Ten of these plates stand in a row in a circuit breaker's arc chamber. They must draw in the arc and cut it into short pieces in series, to stop 220 V DC. Depths are from the edge that faces the arc.

- The arc arrives in a channel 6.2 mm wide, between two rails 18.1 mm apart. The row stands between the rails, with a gap at each end.
- Each piece of arc is expected to hold about 28 V.
- Two insulating cheeks, 0.8 mm thick and 12 mm apart inside, carry the plates. Their slots are 5.05 x 0.85 mm, centred 12.5 mm deep, at 1.7 mm pitch. Plates and cheeks must hold together as one unit for assembly.
- The chamber is 14.9 mm wide and 19.2 mm deep.
- Hot gas must pass between the plates to a vent behind them.
- Fault currents reach 10 kA.
- 5,000,000 a year.

Steel is chosen because it is magnetic: the arc's own field pulls it toward the plates. Ten plates make eleven short arcs, and 11 x 28 = 308 V exceeds the 220 V supply. That voltage is an estimate to be tested.

Each plate is blanked from 0.8 mm strip and nickel plated. At 1.7 mm pitch the gaps are 0.9 mm, which lets the gas through. The row is 16.1 mm long and leaves 1 mm to each rail.

A V notch faces the arc. Its mouth is 7.1 mm wide over its rounded corners, so it takes in the whole 6.2 mm channel. It narrows to about 1.5 mm over 8 mm, with steel on both sides, and so leads the arc inward.

The body is 12 mm wide and its edges space the cheeks. A tab 5 mm wide on each side passes through a slot, and its end is then spread to 5.8 mm. That locks the stack without rivets or glue. Over the spread ends a plate measures 14.5 mm, which leaves 0.2 mm to each wall.

The model, in build123d:

```python
"""Splitter plate."""

from build123d import *

PLATE_T = 0.8
PLATE_L = 19
PLATE_HALF = 6
TAB_X, TAB_W, STAKE_W, STAKE_H = 12.5, 5, 5.8, 0.45
CHEEK_T = 0.8


def outline(points):
    """A face from corners, rounded where they have a radius."""
    with BuildSketch() as sketch:
        Polygon(*[tuple(p)[:2] for p in points], align=None)
        for x, y, radius in (p for p in points if isinstance(p, tuple) and len(p) == 3):
            fillet(sketch.vertices().sort_by_distance((x, y))[0], radius)
    return sketch.face()


def plate_outline(head_w, head_h):
    """A splitter plate with its V notch and two tabs, whose ends are spread to head_w."""
    out = PLATE_HALF + CHEEK_T
    tab = [(TAB_W / 2, PLATE_HALF), *([(TAB_W / 2, out), (head_w / 2, out)] if head_w > TAB_W else []), (head_w / 2, out + head_h)]
    half = [(8, 0.7, 0.5), (0, 3.2, 0.5), (0, PLATE_HALF, 0.5), *[(TAB_X - x, y) for x, y in tab], *[(TAB_X + x, y) for x, y in tab[::-1]], (PLATE_L, PLATE_HALF, 0.5)]
    return [(x, -y, *r) for x, y, *r in half] + half[::-1]


head_w = STAKE_W
head_h = STAKE_H

with BuildPart() as part:
    with BuildSketch():
        add(outline(plate_outline(head_w, head_h)))
    extrude(amount=PLATE_T / 2, both=True)

result = part.part
```
